A 1.95 kg drone battery, 190 mm long and 76 mm wide with a soft wrapper and 4 mm rounded edges, is held down by two straps on a hard tray of the same size, and something has to lie between them. From the tray's centre, y aft, five flush M3 screw heads 6.7 mm across sit at (0, -80), (±30, -28) and (±30, 68). The tray's two openings must stay open: 40 × 34 mm at y = -35 and 44 × 70 mm at y = 38, with 6 mm corners. The battery comes out from time to time, and hard landings triple its weight. 50 a year.

The pad has to keep the battery's wrapper off hard edges and screw heads, and give the straps something springy to pull against. A 3 mm sheet of closed-cell polyethylene foam, 45 kg/m³, does that. It is cut flat by laser, which needs no die at 50 a year. Neoprene and PVC foam must stay out of the laser, because they give off hydrogen chloride.

It covers the whole 76 × 190 mm tray with 6 mm corners, so the battery can't rock on an edge. Both tray openings are repeated in it. About 9,800 mm² of foam is left, and the battery's flat underside, 68 × 182 mm inside its rounded edges, bears on 7,800 mm² of it. The battery weighs 19 N. Two straps, each pulled by hand to perhaps 30 N, press down at both sides and add 2 × 2 × 30 = 120 N. Together that is 139 N / 7,800 mm², or 18 kPa. A hard landing triples the weight and makes it 177 N, or 23 kPa. This foam takes about 50 kPa to squeeze by a quarter, so it stays springy. Soft open-cell foam gives way at about 4 kPa and would be pressed flat.

Five 7 mm holes clear the screw heads. If a head stands slightly proud, it sits in the hole and doesn't press into the battery.

The part in FreeCAD (millimetres):

```python
"""Battery pad."""

import FreeCAD as App
import Part
from FreeCAD import Vector


def both_sides(points):
    return [(side * x, *rest) for x, *rest in points for side in (1, -1)]


TRAY_POSTS = [(0, 88), *both_sides([(30, 140), (30, 236)])]
SPACER_D = 7
WINDOW_R = 6
BATTERY = (76, 190, 65)
BATTERY_Y = 168
PAD_T = 3
TRAY_WINDOWS = [(0, -35, 40, 34), (0, 38, 44, 70)]


def rounded_plate(x, y, width, length, radius):
    """Plate of the pad's thickness, centred on x, y, with rounded corners."""
    plate = Part.makeBox(width, length, PAD_T, Vector(x - width / 2, y - length / 2, 0))
    corners = [e for e in plate.Edges if e.BoundBox.ZLength > PAD_T / 2]
    return plate.makeFillet(radius, corners)


pad = rounded_plate(0, 0, BATTERY[0], BATTERY[1], 6)
for x, y, width, length in TRAY_WINDOWS:
    pad = pad.cut(rounded_plate(x, y, width, length, WINDOW_R))
for x, y in TRAY_POSTS:
    pad = pad.cut(Part.makeCylinder(SPACER_D / 2, PAD_T + 2, Vector(x, y - BATTERY_Y, -1)))

result = pad
Part.show(result)
```
